- Links the driven elbow of a robot's right arm to its hand.
- Datum: the elbow axis where it crosses the twist axis, which runs 10 mm ahead of the upper arm's centre line, arm hanging.
- Drive hub, inboard: a flange 24 mm across and 3 mm thick, end face at 26 mm, with four M3 threads on a 17 mm circle and a central M3 screw.
- Pivot, outboard: a 3 x 10 x 4 mm ball bearing from 22.5 mm, with a spacer 5 mm across on its inboard side.
- The elbow servo's bracket, between them, reaches 20 mm from the axis on the side that the forearm swings past.
- Bend: 0 to 100 degrees forward. The upper arm's foot, 18.5 mm above the elbow axis, twists and reaches up to 24 mm ahead of the twist axis. Under it a round collar on the twist axis, 37 mm across, hangs between the cheeks to 13.7 mm above the elbow axis.
- Hand: a spigot 30 mm across and 12 mm long, its end 110 mm below the axis and 8 mm outboard.
- 0.1 kg hangs 170 mm from the axis; the drive stalls at 1.2 N m.
- 25 a year.

The shape is a fork above and a tapering sleeve below, hollow, with seats facing three ways. PA12 powder printing makes that in one piece; only the bearing seat is reamed.

The inboard cheek takes the torque. The hub's flange slides into a 24.5 mm pocket, open at the top, and four countersunk screws pull the cheek against it without play. At stall each carries 1200 / (4 x 8.5) = 35 N. The outboard cheek holds the bearing in a 9.9 mm seat, a press fit.

The fork is 46.2 mm wide and 26 mm deep, so the servo's bracket clears its floor. The cheeks end in a 17 mm radius. Their front edges are cut back to pass 1.4 mm under the upper arm's foot at full bend, and the sleeve's rim to stay 25 mm ahead of the twist axis, because the twisting foot would strike them otherwise.

Below, the wall is about 2.2 mm. A 30.5 mm socket takes the hand's spigot, and one M3 screw from behind holds it. The outside is painted white.

The part in FreeCAD (millimetres):

```python
"""Right forearm."""

import math
import FreeCAD as App
import Part
from FreeCAD import Vector

FOREARM = [(-122, 22, 21, 21, 2.3, 8), (-92, 25, 24, 24, 2.3, 5), (-57, 28.5, 27, 27, 2.3, 1.5), (-20, 29.5, 27, 27, 2.4, -0.5),
           (0, 29, 25, 25, 3, -1), (12, 27.5, 22, 22, 3.4, -1.5), (19, 25.5, 19, 19, 3.4, -1.5)]  # from the elbow
WALL = 2.5
LEAD_IN = 0.4
PLAY = 0.25
SUNK_D = 6.8
BEARING_X = 22.5
HUB_END = -26
HUB_SEAT = -28.5
HUB_FLUTES = 8
FLUTE_CIRCLE = 17
HUB_FLANGE_D = 24
CHEEK_SEAT = -29
FLUTES = [(FLUTE_CIRCLE / 2 * math.cos(2 * math.pi * k / HUB_FLUTES), FLUTE_CIRCLE / 2 * math.sin(2 * math.pi * k / HUB_FLUTES)) for k in range(HUB_FLUTES)]
HUB_HOLES = FLUTES[1::2]
BEARING_SEAT = 9.9
SPACER_D = 5
CHEEK_X, CHEEK_R, FORK_DEEP = -23.7, 17, 26
ELBOW_BEND, FOOT_SWEEP = 100, 25  # at full bend the forearm keeps this far from the twist axis, clear of the upper arm's foot
WRIST_X, WRIST_D, WRIST_L, CUFF_R = 8, 30, 12, 1.5
X, Y, Z = Vector(1, 0, 0), Vector(0, 1, 0), Vector(0, 0, 1)


def block(x, y, z):
    """A box between the limits x, y and z."""
    return Part.makeBox(*(abs(b - a) for a, b in (x, y, z)), Vector(min(x), min(y), min(z)))


def bore(origin, way, d, depth):
    """A round body that opens at origin along way and runs down from there."""
    return Part.makeCylinder(d / 2, depth, Vector(*origin), way * -1)


def mouth(origin, way, d):
    """The lead-in of a bore that opens at origin along way."""
    return Part.makeCone(d / 2 - 0.2, d / 2 + LEAD_IN + 1, LEAD_IN + 1.2, Vector(*origin) - way * (LEAD_IN + 0.2), way)


def countersink(origin, way, d, sunk_d, depth):
    """A screw hole with a 90 degree countersink that opens at origin along way."""
    head = Part.makeCone(sunk_d / 2, 0, sunk_d / 2, Vector(*origin), way * -1)
    return bore(origin, way, d, depth).multiFuse([head, bore(origin, way * -1, sunk_d, depth)])


def row_at(rows, z):
    """The row at height z, on curves that pass through the given rows and never overshoot them."""
    rates = [[(v - u) / (b[0] - a[0]) for u, v in zip(a, b)] for a, b in zip(rows, rows[1:])]
    slopes = [rates[0], *([2 * p * q / (p + q) if p * q > 0 else 0 for p, q in zip(a, b)] for a, b in zip(rates, rates[1:])), rates[-1]]
    k = max(sum(row[0] <= z for row in rows[:-1]) - 1, 0)
    h = rows[k + 1][0] - rows[k][0]
    t = (z - rows[k][0]) / h
    return [(1 + 2 * t) * (1 - t) ** 2 * a + t * (1 - t) ** 2 * h * p + t * t * (3 - 2 * t) * b + t * t * (t - 1) * h * q
            for a, b, p, q in zip(rows[k], rows[k + 1], slopes[k], slopes[k + 1])]


def oval(z, half, fore, rear, n, shift=0, count=28):
    """The points of one row, from the middle of the back round."""
    ways = [(-math.sin(2 * math.pi * k / count), math.cos(2 * math.pi * k / count)) for k in range(count)]
    ways = [(u, v, (abs(u) ** n + abs(v) ** n) ** (1 / n)) for u, v in ways]
    return [Vector(shift + half * u / full, (rear - fore) / 2 + (rear + fore) / 2 * v / full, z) for u, v, full in ways]


def closed(points):
    curve = Part.BSplineCurve()
    curve.interpolate(Points=points, PeriodicFlag=True, Parameters=[float(k) for k in range(len(points) + 1)])
    return Part.Wire([curve.toShape()])


def evenly(points, count):
    """Points at even steps along a fine line: a loft through uneven sections bulges."""
    run = [0]
    for a, b in zip(points, points[1:]):
        run.append(run[-1] + (b - a).Length)
    spots = [(max(sum(r <= s for r in run[:-1]) - 1, 0), s) for s in (run[-1] * k / (count - 1) for k in range(count))]
    return [points[i] + (points[i + 1] - points[i]) * ((s - run[i]) / (run[i + 1] - run[i])) for i, s in spots]


def lofted(fine, count, wall=0, ends=(-1, 1)):
    """A smooth solid through rings of points. With wall it is the room inside, whose ends lie so far above the first and last ring."""
    rings = list(zip(*(evenly(line, count) for line in zip(*fine))))
    if wall:
        def inward(i, k):
            return (rings[min(i + 1, count - 1)][k] - rings[max(i - 1, 0)][k]).cross(rings[i][(k + 1) % len(rings[i])] - rings[i][k - 1]).normalize()

        inner = [[p + inward(i, k) * wall for k, p in enumerate(ring)] for i, ring in enumerate(rings)]
        for i, past in zip((0, -1), ends):
            inner[i] = [Vector(p.x, p.y, rings[i][0].z + past) for p in inner[i]]
        rings = inner
    return Part.makeLoft([closed(list(ring)) for ring in rings], True, False, False, 8)


def skin(rows, count, wall=0):
    low, high = rows[0][0], rows[-1][0]
    return lofted([oval(*row_at(rows, low + (high - low) * k / 200)) for k in range(201)], count, wall)


def make_forearm():
    wrist, pocket = FOREARM[0][0], HUB_FLANGE_D + 2 * PLAY
    arc = Part.Arc(Vector(-40, CHEEK_R, 0), Vector(-40, 0, CHEEK_R), Vector(-40, -CHEEK_R, 0)).toShape()
    flanks = Part.makePolygon([Vector(-40, y, z) for y, z in (
        (-CHEEK_R, 0), (-30, -FORK_DEEP - 6), (-30, wrist - 1), (30, wrist - 1), (30, -FORK_DEEP - 6), (CHEEK_R, 0))])
    side = Part.Face(Part.Wire([arc] + flanks.Edges)).extrude(X * 80)
    foot = block((-50, 50), (-FOOT_SWEEP, 20), (CHEEK_R + 0.1, 50))
    foot = foot.makeFillet(3, [e for e in foot.Edges if e.CenterOfMass.y < -FOOT_SWEEP + 0.1 and e.CenterOfMass.z < CHEEK_R + 0.2])
    side = side.cut(foot.rotated(Vector(0, 0, 0), X, ELBOW_BEND))  # the upper arm's foot turns here

    fork = block((CHEEK_X, BEARING_X), (-40, 40), (-FORK_DEEP, 30))
    fork = fork.makeFillet(12, [e for e in fork.Edges if e.CenterOfMass.z < -FORK_DEEP + 0.1 and abs(e.CenterOfMass.y) < 0.1])

    hollow = skin(FOREARM, 10, WALL - 0.3).common(block((-40, 40), (-40, 40), (wrist + WRIST_L + 2, -FORK_DEEP - WALL)))
    hollow = hollow.cut(block((-40, 40), (-40, -10), (-FORK_DEEP - 3 * WALL, 0)))  # the wall under the cut for the upper arm's foot

    forearm = skin(FOREARM, 10)
    forearm = forearm.makeFillet(CUFF_R, [e for e in forearm.Edges if e.CenterOfMass.z < wrist + 0.1])
    forearm = forearm.common(side)
    forearm = forearm.cut(fork)
    forearm = forearm.cut(hollow)
    forearm = forearm.cut(bore((0, 6, -FORK_DEEP + 2), Z, 16, 8))
    flange = bore((HUB_END, 0, 0), -X, pocket, 4).fuse(block((HUB_END, HUB_END + 4), (-pocket / 2, pocket / 2), (0, 30)))
    forearm = forearm.cut(flange.removeSplitter())  # the hub's flange slides in here
    for y, z in HUB_HOLES:  # countersunk screws leave no play
        forearm = forearm.cut(countersink((CHEEK_SEAT, y, z), -X, 3.2, SUNK_D, 4))
    for tool in (bore((HUB_SEAT, 0, 0), X, 6.5, 5), bore((CHEEK_X, 0, 0), X, 3.2, 10)):
        forearm = forearm.cut(tool)
    forearm = forearm.fuse(bore((BEARING_X + 1, 0, 0), X, 15, 2.5)).removeSplitter()  # the bearing's shoulder
    for tool in (
        bore((BEARING_X, 0, 0), -X, BEARING_SEAT, 10),
        mouth((BEARING_X + 5.3, 0, 0), X, BEARING_SEAT),
        bore((BEARING_X, 0, 0), X, 8, 0.6),
        bore((BEARING_X, 0, 0), X, SPACER_D + 0.6, 3),  # the spacer goes in here, ahead of the bearing
        bore((WRIST_X, 0, wrist), -Z, WRIST_D + 2 * PLAY, WRIST_L + 0.5),
        bore((WRIST_X, 0, wrist), -Z, WRIST_D - 6, WRIST_L + 4),
        mouth((WRIST_X, 0, wrist), -Z, WRIST_D + 2 * PLAY),
        *[bore((WRIST_X, 30, wrist + WRIST_L / 2), Y, d, deep) for d, deep in ((6.4, 11), (3.4, 20))],
    ):
        forearm = forearm.cut(tool)
    return forearm.removeSplitter()


result = make_forearm().mirror(Vector(0, 0, 0), X)
Part.show(result)
```
